A drone's hub consists of two flat plates, 30 mm apart, with thin upright walls round the edge. Small posts hold the walls and tie the plates together.

Requirements, from the axis of the plates' screw holes:
- Each plate is 1.5 mm thick and has a 3.2 mm hole over the post, for an M3×8 screw from outside.
- The wall's inner face stands 4 mm outboard of that axis. The wall is 2 mm thick, and its M3×8 screw sits midway between the plates.
- At the front, a panel with a circuit board, 3.6 mm together, is held in the same way by M3×10 screws.
- Load: a 50 N push on the wall by hand.
- The walls come off for service, so the threads are used repeatedly.
- 180 a year.

Three screws meet in this post, one from each end and one from the side, and their threads must not run into each other. The end threads are 7.5 mm deep, and their drill holes end just under 10 mm in. The cross hole starts 13.5 mm from either end, so more than 3 mm of solid metal stays between.

Square bar, 8 mm across, puts its face exactly 4 mm from the axis, where the wall has to sit, and keeps the post from needing any other machined side. The cross thread goes right through and gives the wall screw 6 mm of engagement.

A 50 N push bends the post to about 7 MPa at the cross hole, so 6061 is ample, and it takes threads that are used again and again. The bar is sawn, both ends are milled to 30 mm and tapped, and a jig places the cross hole.

The model, in CadQuery:

```python
"""Wall post."""

import cadquery as cq

M3 = 3
PITCH = 0.5
TAP_RUN = 1.5  # drilled beyond a blind thread
M3_DEEP = 7.5
HUB_GAP = 30
POST = 8


def tapped(d, depth):
    """A blind tapped hole with its drill point, going down from the top end."""
    top = HUB_GAP / 2
    drill = d - PITCH
    end = top - depth - TAP_RUN
    return (
        cq.Workplane("XZ")
        .polyline(
            [
                (0, top),
                (d / 2, top),
                (d / 2, top - depth),
                (drill / 2, top - depth),
                (drill / 2, end),
                (0, end - 0.3 * drill),
            ]
        )
        .close()
        .revolve(360, (0, 0), (0, 1))
    )


def make_wall_post():
    thread = tapped(M3, M3_DEEP)
    return (
        cq.Workplane("XY")
        .box(POST, POST, HUB_GAP)
        .faces(">X")
        .workplane(origin=(0, 0, 0))
        .hole(M3)
        .cut(thread)
        .cut(thread.mirror("XY"))
    )


result = make_wall_post()
```
